Small thing, large number: 60,000 a year, twelve in each toy car. It is the end stop for plain, smooth 2 mm steel shafts. Pupils push it along to wherever it is needed, and it must stay there against a 20 N shove from the gear lever.

It bears against plastic plates, rails, gears and a pulley hub, often while turning. On two neighbouring shafts, 6.5 mm apart, collars pass side by side, so they must not touch.

One collar also spaces a row of gears off a plate. Measured from that plate, its far face must lie more than 1.8 and less than 3.4 mm away, or the gears foul or lose their mesh. Dry indoor use.

No screw, no clip: at this size the bore itself can do the holding. I mould the collar in PA6, which stretches over the shaft without cracking. The bore is 1.9 mm, 0.1 mm under the shaft.

With about 42 MPa of fit pressure over 1.9 mm of straight bore, the grip is 42 x 11.9 mm² x 0.2 = 100 N when new. That leaves room for the nylon to relax and still hold 20 N. It also means that fitting takes a firm push with a tool.

An outside diameter of 5 mm leaves 1.5 mm between collars on the neighbouring shafts. The length of 2.5 mm sits inside the spacer's window.

Lead-ins at both mouths let it go on either way round, and the outer edges are rounded 0.25 mm.

CAD program (build123d, mm):

```python
"""Collar."""

from build123d import *

COLLAR_BORE = 1.9  # on the plain shaft, where a collar can be set
BORE_LEAD, BORE_FLARE = 0.3, 0.18  # depth and width of the lead-in at a bore's mouth
COLLAR_D, COLLAR_L, COLLAR_EDGE = 5, 2.5, 0.25
UP = (Align.CENTER, Align.CENTER, Align.MIN)


def bore(d, z0, z1):
    """A through bore along Z with a lead-in at both mouths, to be subtracted."""
    r = d / 2
    with BuildPart() as tool:
        with BuildSketch(Plane.XZ):
            Polygon((0, z0), (r + BORE_FLARE, z0), (r, z0 + BORE_LEAD), (r, z1 - BORE_LEAD), (r + BORE_FLARE, z1), (0, z1), align=None)
        revolve(axis=Axis.Z)
    return tool.part


with BuildPart() as collar:
    Cylinder(COLLAR_D / 2, COLLAR_L, align=UP)
    fillet(collar.edges().filter_by(GeomType.CIRCLE), COLLAR_EDGE)
    add(bore(COLLAR_BORE, 0, COLLAR_L), mode=Mode.SUBTRACT)

result = collar.part
```
